The shaft carries a servo motor's rotor and encoder and drives a belt pulley at up to 4,500 rpm, with 25 N m peak, 1,000 N across the middle of its free end and 300 N along it. Measured from the motor's flange face, positive to the rear, the plain free end is 32 k6 from −58 to 0 with an M12 centre thread to DIN 332; a bearing 35 x 17 sits from 13.5 to 30.5, pressed on from the front and held both ways; a stack of sheets with a bore of 37.95 and a punched key 5.9 wide and 2 high sits from 36.5 to 76.5, pressed on from the rear; a bearing 25 x 15 sits from 97 to 112; and at 115 the encoder's 1:10 taper enters, 9.25 across at the mouth and 12 long, drawn in by an M5 screw whose tip reaches 91. The yearly need is 12,000.

Each piece has to slide over what lies before it, so the diameters fall from a collar toward both ends. The collar, 44 across and 6 wide, is the stop for the front bearing on one side and for the sheets on the other. A circlip groove, 33 x 1.6, holds the bearing in front.

The bending moment is greatest under that bearing: 1,000 N × 51 mm on a diameter of 35 gives 12 MPa. The circlip groove sees as much before its notch effect; C45 needs no hardening for that. The shaft is turned from bar and then ground on its seats and in the taper, because run-out there would reach the encoder.

The sheets sit on 38 h5, a press fit of about 0.05. The keyway, 6 wide and 2.3 deep, takes the torque even if that grip were lost: 25 N m is 1,316 N, or 16 MPa on its flank. Its rounded end lies in the collar, so the first sheet finds the full width.

The model, in CadQuery:

```python
"""Shaft."""

import math
import cadquery as cq

SHAFT_END_D, SHAFT_END_L = 32, 58  # DIN 748, k6
SHEET = 0.5
STATOR_SHEETS = 82  # the stator's stack, round the rotor, starts at FRONT_L and is gauged under load to within 0.25, by a sheet more or less; the shaft's own sheets lie midway along it
FRONT_L = 36
STACK_L = STATOR_SHEETS * SHEET
FRONT_BEARING = (35, 72, 17)  # 6207
FRONT_BEARING_AT = 13.5
REAR_BEARING = (25, 52, 15)  # 6205
REAR_BEARING_AT = 97
SHAFT_CLIP_GROOVE = 33
SHAFT_CLIP_SLOT = 1.6
COLLAR_AT = FRONT_BEARING_AT + FRONT_BEARING[2]
ROTOR_SHEETS = 80
CORE_SEAT_D = 38
KEYWAY_W = 6
KEYWAY_DEPTH = 2.3
COLLAR_D, SHAFT_MID_D, SHAFT_REAR = 44, 31, 115
CORE_L = ROTOR_SHEETS * SHEET
CORE_AT = FRONT_L + (STACK_L - CORE_L) / 2
TAPER_D = 9.25
TAPER_DEPTH = 14
TAPER_PILOT = 7.5
THREADS = {2: (0.4, 1.6), 2.5: (0.45, 2.05), 3: (0.5, 2.5), 4: (0.7, 3.3), 5: (0.8, 4.2), 6: (1, 5), 8: (1.25, 6.8), 12: (1.75, 10.2)}
END_TAP, TAPER_TAP = (12, 28, 37), (5, 26, 29)
DRILL_POINT = 140


def turned(profile):
    """A profile of (radius, z) corners, revolved about z."""
    return cq.Workplane("XZ").polyline(profile).close().revolve(360, (0, 0), (0, 1))


def drill_tip(d):
    return d / 2 / math.tan(math.radians(DRILL_POINT / 2))


def stepped_hole(d, depth, pilot, pilot_depth, lead=0.3):
    """A chamfered hole below z = 0 that ends in its pilot drill's point."""
    return turned([(0, 0), (d / 2 + lead, 0), (d / 2, -lead), (d / 2, -depth), (pilot / 2, -depth), (pilot / 2, -pilot_depth), (0, -pilot_depth - drill_tip(pilot))])


def tapped(size, depth, drilled):
    return stepped_hole(size, depth, THREADS[size][1], drilled, 0.1)


def ring_groove(floor, z, width):
    return turned([(floor, z - width / 2), (floor + 1.5, z - width / 2), (floor + 1.5, z + width / 2), (floor, z + width / 2)])


def at_shaft_end(tool):
    """A hole below z = 0, turned over into the shaft's front end."""
    return tool.rotate((0, 0, 0), (1, 0, 0), 180).translate((0, 0, -SHAFT_END_L))


CLIP_GROOVE_AT = FRONT_BEARING_AT - SHAFT_CLIP_SLOT
CORE_SEAT_END = CORE_AT + CORE_L + 2
SHAFT_FRONT = [(SHAFT_END_D / 2 - 1.8, -SHAFT_END_L), (SHAFT_END_D / 2, 1.8 - SHAFT_END_L), (SHAFT_END_D / 2, 0), (FRONT_BEARING[0] / 2 - 0.5, 0), (FRONT_BEARING[0] / 2, 0.5),
               (FRONT_BEARING[0] / 2, COLLAR_AT), (COLLAR_D / 2 - 0.5, COLLAR_AT), (COLLAR_D / 2, COLLAR_AT + 0.5)]
SHAFT_BACK = [(COLLAR_D / 2, CORE_AT - 0.5), (COLLAR_D / 2 - 0.5, CORE_AT), (CORE_SEAT_D / 2, CORE_AT), (CORE_SEAT_D / 2, CORE_SEAT_END - 1.5), (CORE_SEAT_D / 2 - 0.5, CORE_SEAT_END),
              (SHAFT_MID_D / 2, CORE_SEAT_END + 3), (SHAFT_MID_D / 2, REAR_BEARING_AT - 0.4), (SHAFT_MID_D / 2 - 0.4, REAR_BEARING_AT), (REAR_BEARING[0] / 2, REAR_BEARING_AT),
              (REAR_BEARING[0] / 2, SHAFT_REAR - 1), (REAR_BEARING[0] / 2 - 0.6, SHAFT_REAR)]
SHOULDERS = [(SHAFT_END_D / 2, 0), (FRONT_BEARING[0] / 2, COLLAR_AT), (REAR_BEARING[0] / 2, REAR_BEARING_AT)]  # inner corners, rounded by 0.6
CENTRE_HOLE = [(9.9, 0), (9.05, 0.5), (6.5, 4.9), (6.5, 9.5)]  # DIN 332 DS M12: radius and depth
KEYWAY_FLOOR, KEYWAY_ENDS = CORE_SEAT_D / 2 - KEYWAY_DEPTH, (CORE_AT, CORE_SEAT_END + KEYWAY_W)
TAPER_BORE = [(TAPER_D / 2 + 0.3, 0), (TAPER_D / 2 - 0.015, 0.3), (TAPER_D / 2 - TAPER_DEPTH / 20, TAPER_DEPTH), (TAPER_PILOT / 2, TAPER_DEPTH)]

centre_hole = turned([(0, 0), *[(r, -z) for r, z in CENTRE_HOLE], (0, -CENTRE_HOLE[-1][1] - drill_tip(2 * CENTRE_HOLE[-1][0]))])
taper_bore = turned([(0, 0), *[(r, -z) for r, z in TAPER_BORE], (TAPER_PILOT / 2, -TAPER_DEPTH - 0.5), (0, -TAPER_DEPTH - 0.5 - drill_tip(TAPER_PILOT))])
keyway = (
    cq.Workplane("YZ", origin=(KEYWAY_FLOOR, 0, sum(KEYWAY_ENDS) / 2))
    .slot2D(KEYWAY_ENDS[1] - KEYWAY_ENDS[0] + KEYWAY_W, KEYWAY_W, 90)
    .extrude(COLLAR_D / 2)
)

shaft = (
    turned([(0, -SHAFT_END_L), *SHAFT_FRONT, *SHAFT_BACK, (0, SHAFT_REAR)])
    .edges("%CIRCLE")
    .filter(lambda e: any(math.dist((e.radius(), e.Center().z), corner) < 0.01 for corner in SHOULDERS))
    .fillet(0.6)
    .cut(ring_groove(SHAFT_CLIP_GROOVE / 2, CLIP_GROOVE_AT + SHAFT_CLIP_SLOT / 2, SHAFT_CLIP_SLOT))
    .cut(at_shaft_end(centre_hole))
    .cut(at_shaft_end(tapped(*END_TAP)))
    .cut(taper_bore.translate((0, 0, SHAFT_REAR)))
    .cut(tapped(*TAPER_TAP).translate((0, 0, SHAFT_REAR)))
    .cut(keyway)
)

result = shaft
```
